This short shaft turns the scrubbing roller of a floor robot, standing in water and detergent, at 900 rpm and up to 2.4 N m. From the inner face of the head's side plate, going outward, it passes a seal for a 15 mm shaft (0 to 5 mm), a 12 × 28 × 12 bearing (5.5 to 17.5) and a pulley with a 10 mm bore (20 to 40, set screw at 36.5), and a cover leaves 43 mm; going inward, the roller's socket begins at 2 mm with a 15.2 mm bore, narrows from 27.5 mm to a 7 mm end at 35.5, and has a cross slot 4.2 mm wide, 28 mm across and open down to 15 mm. The roller must slide off endwise by hand, and 1,500 shafts are made a year.

Water and detergent rule out plain steel, so the shaft is 303 stainless, which turns well. It is turned from both ends and is 75 mm long.

Diameters step down outward: 15 mm for roller and seal, 12 for the bearing, 10 for the pulley. Seal, bearing and pulley go on from the outer end, and the bearing stops on the shoulder. Its seat is 0.01 mm oversize, because the inner ring turns with the shaft and would creep if loose.

A 4 mm pin through a reamed hole, 12 mm inside the plate, drives the roller by its cross slot. The roller pulls straight off, which a cross screw would prevent. The inner end tapers from 15 to 7 mm over 8 mm and finds the socket unseen.

A flat 9 mm long and 0.5 mm deep takes the pulley's set screw. Torsion in the 10 mm end is 16 × 2,400 / (π × 10³) = 12 MPa.

The model, in OpenSCAD:

```openscad
// Drive stub. z runs outward along the shaft from the roller's middle; the side plate's inner face is at z = 170.

$fn = 96;

TIGHT_SHAFT = 0.01;
BEARING_3001 = [12, 28, 12];
HOOD_HALF = 170;
HOUSING_SEAT = 5.5;
SHAFT_D = 15;
SHAFT_END = 210;
SHAFT_FLAT = [9, 4.5];
DOG_X = 158;
STUB_NOSE = [135, 7, 8];
eps = 0.1;

// A solid of revolution about z through [diameter, z] points.
module turned(profile) {
    rotate_extrude()
        polygon([for (p = profile) [p[0] / 2, p[1]]]);
}

// The outer end and the nose that finds the roller's socket.
module stub() {
    shoulder = HOOD_HALF + HOUSING_SEAT;
    d = BEARING_3001[0];
    nose = STUB_NOSE[0];
    nose_d = STUB_NOSE[1];
    nose_l = STUB_NOSE[2];
    tip = shoulder + BEARING_3001[2];
    tight = d + TIGHT_SHAFT;

    turned([
        [0, nose],
        [nose_d, nose],
        [SHAFT_D, nose + nose_l],
        [SHAFT_D, shoulder - 1],
        [SHAFT_D - 1, shoulder],
        [tight, shoulder],
        [tight, tip + 2],
        [d - 1, tip + 2.5],
        [10, tip + 2.5],
        [10, SHAFT_END - 0.5],
        [9, SHAFT_END],
        [0, SHAFT_END]
    ]);
}

difference() {
    stub();

    translate([0, 0, DOG_X])
        rotate([0, 90, 0])
            cylinder(d = 4, h = 2 * SHAFT_D, center = true);

    // flat for the pulley's screw
    translate([SHAFT_FLAT[1], -SHAFT_D, SHAFT_END - SHAFT_FLAT[0]])
        cube([SHAFT_D - SHAFT_FLAT[1], 2 * SHAFT_D, SHAFT_FLAT[0] + eps]);
}
```
